A brush roller hangs in a swing arm of a pool-cleaning robot. Design the last gear of its drive, which turns the roller's shaft.

Zero is the inner pad of the arm's cover, outward positive, in mm. The shaft is a hexagon 17 across flats that ends at 10.1. A fixed bush flange lies at 10.4. Between pad and flange the gear is free to float, but it must touch neither hard. The gear slides on from outside after the shaft is in place.

Its partner is an idler with 25 teeth, module 2, 20° pressure angle. The idler's face runs from 0.3 to 8.3 and its centre is 43 away. The arm's wall leaves a radius of 26.

A jammed roller can bring 2.7 N m for long and 5.5 N m for a moment. The housing is flooded with chlorinated pool water and gets no grease. Quantity: 3,000 a year.

With a 43 mm centre distance, the gear needs 18 teeth. That is just enough to avoid undercut at 20°. I mould it in acetal, which runs wet without grease.

The face is 8 mm wide, like the idler's. A 23 mm hub adds 1.8 mm on the outer side, so the gear fills the space between pad and bush flange with 0.3 mm of play at each end. The hexagonal bore is 17.1 mm across and 9.8 mm long, with a lead-in on the side that meets the shaft first.

Both faces have a ring-shaped recess 2.5 mm deep. It leaves a 3 mm web and a 2 mm rim under the teeth, which evens out the shrinkage.

A lasting jam loads a tooth with 2,700/18 = 150 N, or about 30 MPa at its rounded root. The 5.5 N m peak then gives about 62 MPa, close to yield. That case needs a stall test and a quick current cut.

That holds because the teeth are drawn as the ISO 53 rack generates them, with its tip radius of 0.38 × 2 = 0.76 mm, which thickens and rounds the root. A lasting jam pushes across the tooth with 138 N, 3.50 mm above its weakest section, which is 3.45 mm thick: 6 × 138 × 3.50/(8 × 3.45²) = 30 MPa. Teeth that meet the root at a sharp corner would be only 3.08 mm thick there, 4.12 mm below the push: 6 × 138 × 4.12/(8 × 3.08²) = 45 MPa. The peak would give 91 MPa, well past acetal's yield of about 65 MPa. These sums leave out the notch effect, which the rounding lowers but doesn't remove.

The model, in CadQuery:

```python
"""Roller gear. z runs outward from the robot's middle; the brief's zero, the pad of the arm's cover, lies at z = 250.7."""

import math
import cadquery as cq

MODULE, GEAR_W, BACKLASH = 2, 8, 0.2
RACK_TIP_R = 0.38 * MODULE  # tip radius of the ISO 53 rack, which rounds the roots of the teeth
ROLLER_TEETH = 18
GEARS_X = 251
SHAFT_HEX = 17
SHAFT_SHOULDER = 260.8


def slope(degrees):
    return math.tan(math.radians(degrees))


def polar(radius, degrees):
    return radius * math.cos(math.radians(degrees)), radius * math.sin(math.radians(degrees))


def hex_seat(across, floor, mouth, lead=0.8):
    """A hexagonal socket, so far across at its floor, with a lead-in at its mouth."""
    corners = 2 * across / math.sqrt(3)
    mouth_corners = 2 * (across + 2 * lead * slope(30)) / math.sqrt(3)
    neck = mouth + lead
    socket = cq.Workplane("XY", origin=(0, 0, neck)).polygon(6, corners).extrude(floor - neck)
    lead_in = (
        cq.Workplane("XY", origin=(0, 0, mouth))
        .polygon(6, mouth_corners)
        .workplane(offset=lead)
        .polygon(6, corners)
        .loft(ruled=True)
    )
    return socket.union(lead_in)


def gear(teeth, z0, phase=0.0, thinning=BACKLASH / 2):
    """An involute spur gear, 20 degrees, with a tooth at the angle phase. Its roots are rounded as the tip of the rack generates them."""
    pitch = MODULE * teeth / 2
    base, tip = pitch * math.cos(math.radians(20)), pitch + MODULE
    involute = lambda r: math.tan(a := math.acos(min(base / r, 1))) - a
    half = lambda r: math.degrees((math.pi * MODULE / 2 - thinning) / (2 * pitch) + involute(pitch) - involute(r))
    # The centre of the rack's tip radius lies so far below the pitch line and off the middle of the rack's tooth
    depth = 1.25 * MODULE - RACK_TIP_R
    off = (math.pi * MODULE / 2 + thinning) / 2 - depth * slope(20) - RACK_TIP_R / math.cos(math.radians(20))
    flank = []  # radius and half the tooth's angle there
    for k in range(7):  # the rounded root, up to the foot of the involute
        roll = depth / slope(20) * k / 6
        reach = 1 + RACK_TIP_R / math.hypot(roll, depth)
        u, v = roll * reach, pitch - depth * reach
        flank.append((math.hypot(u, v), 180 / teeth - math.degrees(math.atan2(u, v) - (roll - off) / pitch)))
    foot = flank[-1][0]
    flank += [(r, half(r)) for r in [foot + (tip - foot) * (k / 5) ** 2 for k in range(1, 6)]]
    root, root_half = flank[0]
    profile = cq.Workplane("XY", origin=(0, 0, z0)).moveTo(*polar(root, phase - root_half))
    for k in range(teeth):
        middle = phase + 360 * k / teeth
        up, down = ([polar(r, middle + side * a) for r, a in flank] for side in (-1, 1))
        profile = (
            profile.spline(up[1:], includeCurrent=True)
            .lineTo(*down[-1])
            .spline(down[-2::-1], includeCurrent=True)
            .lineTo(*polar(root, middle + 360 / teeth - root_half))
        )
    return profile.close().extrude(GEAR_W)


def brush_gear(teeth, hub, rim_wall=2.8):
    """A gear of the brush drive, cored from both sides between its hub and its rim"""
    rim = MODULE * (teeth - 2.5) / 2 - rim_wall
    wheel = gear(teeth, GEARS_X)
    for face, way in ((GEARS_X, 1), (GEARS_X + GEAR_W, -1)):
        core = (
            cq.Workplane("XZ")
            .polyline([(hub, face), (rim, face), (rim - 0.2, face + way * 2.5), (hub + 0.2, face + way * 2.5)])
            .close()
            .revolve(360, (0, 0, 0), (0, 1, 0))
        )
        wheel = wheel.cut(core)
    return wheel


hub = SHAFT_HEX / 2 + 3
shoulder = (
    cq.Workplane("XY", origin=(0, 0, GEARS_X + GEAR_W))
    .circle(hub)
    .extrude(SHAFT_SHOULDER - GEARS_X - GEAR_W)
)
result = (
    brush_gear(ROLLER_TEETH, hub, 2)
    .union(shoulder)
    .cut(hex_seat(SHAFT_HEX + 0.1, SHAFT_SHOULDER, GEARS_X))
)
```
